A gripper jaw carries the customer's finger and slides 9 mm on two rows of balls. Datum: its underside, below the middle of the finger seat; +X is outward.
- Finger: clamps to an 8 mm square upright with two M4 screws along X, 12.2 and 21.2 mm up.
- Balls: six of 2.5 mm a row, loose, at Y ±4.4, 1.9 mm up, in a channel 9 mm wide. They roll half the jaw's travel and are fed from the outer end.
- Drive: a 4.46 mm ball tip from below at X −2.8. Its centre moves between 1.1 and 2 mm up, its top no higher than 3.3 mm.
- 1 mm plates close both ends, on M1.6 screws at Y ±2, 2.5 mm up.
- Room with plates: X −12 to +10.5.
- Loads at 16.7 mm up: 148 N along X or 45 N along Y; also 73.5 N down.
- Open to humid air. We need 4,000 a year.

Balls run directly on this part, so it is stainless 420, milled from flat bar, hardened, and form ground in its raceways.

The base uses nearly all the room between the end plates: 10.8 mm inward and 9.4 mm outward. Six balls fill 15 of its 20.2 mm, and the 5.2 mm left covers the 4.5 mm they roll. Countersinks at the outer end lead the balls in.

The upright is 8 × 8 mm and the jaw 26.2 mm tall, which puts 5 mm of metal above the centre of the upper finger screw. At its root, 148 N × 11.7 mm / 85 mm³ gives 20 MPa, so the finger seat sets its size rather than strength.

The drive pocket is ground to 4.5 mm, for 0.04 mm of play on the tip. It is 4.2 mm deep, clear of the tip's top, with a wide lead-in that finds the tip when the guide is lowered.

CAD program (build123d, mm):

```python
"""Jaw. Origin under the middle of the post; +X is outward."""

from math import cos, isclose, radians, sin, tan
from build123d import *

CORE = {1.6: 1.25, 2.5: 2.05, 3: 2.5, 4: 3.3, 5: 4.2}
DRILL_POINT = 140
LEAD_IN = 0.3
EDGE_BREAK = 0.15
PIVOT_X = 13.7
RAIL_H = 9.5
CHANNEL_DEPTH = 4.2
BALL_D = 2.5
BALL_Y, RACE_SINK = 4.4, 1.8
RACE_R, RACE_ANGLE = 1.3, 40
FEED_D, FEED_Y = 3.8, 4.9  # countersink that leads the balls into a jaw's raceway, 0.3 on the flanks
STROKE, OPEN_GAP = 9, 34
POST, JAW_W, JAW_H, ROOT_R = 8, 8, 26.2, 0.5
BASE_IN, BASE_OUT, BASE_H, JAW_LIFT = 10.8, 9.4, 5, 0.5
FINGER_M, FINGER_EDGE, FINGER_PITCH = 4, 5, 9
POCKET_D, POCKET_DEPTH, POCKET_LEAD = 4.5, 4.2, 0.6
PLATE_M = 1.6
PLATE_SCREW_Y = 2
PLATE_THREAD = 3.7
PLATE_DRILLED = 4.6
TIP_X = PIVOT_X + STROKE / 2
FLOOR_H, RACE_H = RAIL_H - CHANNEL_DEPTH, RAIL_H - RACE_SINK
JAW_X = (OPEN_GAP + POST) / 2
JAW_RACE_H = RACE_H - FLOOR_H - JAW_LIFT
POCKET_X = TIP_X - JAW_X
RACE_CENTRE = tuple((RACE_R - BALL_D / 2) * f(radians(RACE_ANGLE)) for f in (sin, cos))
SIDES = (-1, 1)
FINGER_HOLES = [JAW_H - FINGER_EDGE - k * FINGER_PITCH for k in range(2)]
DOWN = (Align.CENTER, Align.CENTER, Align.MAX)


def outline(corners):
    """A face through corners (x, y) or (x, y, radius)."""
    with BuildSketch(mode=Mode.PRIVATE) as face:
        with BuildLine():
            Polyline(*[c[:2] for c in corners], close=True)
        make_face()
        for x, y, radius in (c for c in corners if len(c) == 3):
            fillet(face.vertices().sort_by_distance((x, y, 0))[0], radius)
    return face.sketch


def mouths(normal, *points):
    """The places of holes in a face that looks along normal."""
    return [Plane(origin=p, z_dir=normal) for p in points]


def drilled(places, d, depth):
    """Blind holes that end in the drill's point."""
    with Locations(*places):
        Cylinder(d / 2, depth, align=DOWN, mode=Mode.SUBTRACT)
        with Locations((0, 0, -depth)):
            Cone(0, d / 2, d / 2 / tan(radians(DRILL_POINT / 2)), align=DOWN, mode=Mode.SUBTRACT)


def chamfered(places, d, depth, lead=LEAD_IN):
    """Holes with a lead-in at the mouth."""
    with Locations(*places):
        Cylinder(d / 2, depth, align=DOWN, mode=Mode.SUBTRACT)
        Cone(d / 2, d / 2 + lead, lead, align=DOWN, mode=Mode.SUBTRACT)


def rims(part, d, z):
    """The round edges of diameter d at height z."""
    return [e for e in part.edges().filter_by(GeomType.CIRCLE) if isclose(2 * e.radius, d) and isclose(e.arc_center.Z, z)]


def race_section():
    """The room of a ball row: two gothic arches, face to face."""
    with BuildSketch(mode=Mode.PRIVATE) as race:
        Circle(BALL_D)
        for centre in [(i * RACE_CENTRE[0], j * RACE_CENTRE[1]) for i in SIDES for j in SIDES]:
            with Locations(centre):
                Circle(RACE_R, mode=Mode.INTERSECT)
    return race.sketch


JAW_OUTLINE = [(-BASE_IN, 0), (BASE_OUT, 0), (BASE_OUT, BASE_H), (POST / 2, BASE_H, ROOT_R), (POST / 2, JAW_H),
               (-POST / 2, JAW_H), (-POST / 2, BASE_H, ROOT_R), (-BASE_IN, BASE_H)]

race = race_section()
with BuildPart() as jaw:
    extrude(Plane.XZ * outline(JAW_OUTLINE), JAW_W / 2, both=True)
    chamfer(jaw.faces().filter_by(Axis.Y).edges(), EDGE_BREAK)
    # Raceways
    with BuildSketch(Plane.YZ):
        with Locations(*[(s * BALL_Y, JAW_RACE_H) for s in SIDES]):
            add(race)
    extrude(amount=BASE_IN, both=True, mode=Mode.SUBTRACT)
    # Lead-ins at the end where the balls are fed
    with Locations(*mouths((1, 0, 0), *[(BASE_OUT, s * FEED_Y, JAW_RACE_H) for s in SIDES])):
        Cone(0, FEED_D / 2, FEED_D / 2, align=DOWN, mode=Mode.SUBTRACT)
    # Finger threads through the post, and plate threads in both ends
    for way, end in zip(SIDES, (-BASE_IN, BASE_OUT)):
        chamfered(mouths((way, 0, 0), *[(way * POST / 2, 0, z) for z in FINGER_HOLES]), FINGER_M, POST / 2, EDGE_BREAK)
        ends = mouths((way, 0, 0), *[(end, s * PLATE_SCREW_Y, BASE_H / 2) for s in SIDES])
        drilled(ends, CORE[PLATE_M], PLATE_DRILLED)
        with Locations(*ends):
            Hole(PLATE_M / 2, PLATE_THREAD)
    # Pocket for the lever's ball tip
    chamfered(mouths((0, 0, -1), (POCKET_X, 0, 0)), POCKET_D, POCKET_DEPTH, POCKET_LEAD)
    fillet(rims(jaw, POCKET_D, POCKET_DEPTH), ROOT_R)

result = jaw.part
```
